One of these a year carries a steering servo's motion to the left front wheel of a small indoor robot. Both of its pivots are vertical aluminium bushes of 6 mm outside diameter, 50.4 mm apart; with heights from the floor, the bush on the servo's horn is two 6 mm lengths end to end and spans 53 to 65 mm and the one on the wheel's steering arm 53 to 59 mm, each between flat faces. The link swings in a level plane through 78 degrees of horn travel, and a stalled servo pushes or pulls it with up to 117 N.

The two bushes start at the same height but one is twice as long. So the link is a flat bar with a boss on its horn end. The boss fills the longer bush and keeps the link square on it; a plain eye could tilt there.

The bar is 7 mm wide and 5.6 mm thick, and the boss end is 11.6 mm high. That leaves 0.2 mm above and below at both pivots, so the clamped bushes never pinch it.

The flat eyes are 12 mm across. Their weakest section bears 117/(2 x 2.95 x 5.6) = 3.5 MPa, which is little for PETG.

It prints solid and flat with the boss upward, so the layers run along the pull and no support is needed. Both eyes are drilled to 6.1 mm in one jig afterwards. The jig sets the 50.4 mm between them, so the printer's shrinkage doesn't shift the steering.

The part in FreeCAD (millimetres):

```python
"""Drag link. The horn's pivot is on the origin and the steering arm's along x; z = 0 is the underside, 53.2 mm above the floor."""

from math import cos, hypot, radians, sin
import FreeCAD as App
import Part
from FreeCAD import Vector

KINGPIN_X = 51
KINGPIN_Y = -83
ARM_L = 22
ARM_LEAN = 12
SERVO_Y = -57
HORN_L = 24
BUSH = (3.2, 6, 6)
LINK_W, LINK_EYE_R, LINK_HOLE, LINK_PLAY = 7, 6, 6.1, 0.2
LINK_T = BUSH[2] - 2 * LINK_PLAY


def polar(r, angle, about=(0, 0)):
    return about[0] + r * cos(radians(angle)), about[1] + r * sin(radians(angle))


def span(a, b):
    return hypot(b[0] - a[0], b[1] - a[1])


KINGPINS = {1: (KINGPIN_X, KINGPIN_Y), -1: (-KINGPIN_X, KINGPIN_Y)}
SERVO = (0, SERVO_Y)


def arm_end(side, steer):
    return polar(ARM_L, 90 + side * ARM_LEAN + steer, KINGPINS[side])


DRAG_LINK_L = round(span(polar(HORN_L, -90, SERVO), arm_end(1, 0)), 1)
length = DRAG_LINK_L
boss = BUSH[2]

bar = Part.makeBox(length, LINK_W, LINK_T, Vector(0, -LINK_W / 2, 0))
for x in (0, length):
    bar = bar.fuse(Part.makeCylinder(LINK_EYE_R, LINK_T, Vector(x, 0, 0)))
if boss:
    bar = bar.fuse(Part.makeCylinder(LINK_EYE_R - 1, LINK_T + boss))
bar = bar.removeSplitter()
for x in (0, length):
    bar = bar.cut(Part.makeCylinder(LINK_HOLE / 2, LINK_T + boss + 2, Vector(x, 0, -1)))

result = bar
Part.show(result)
```
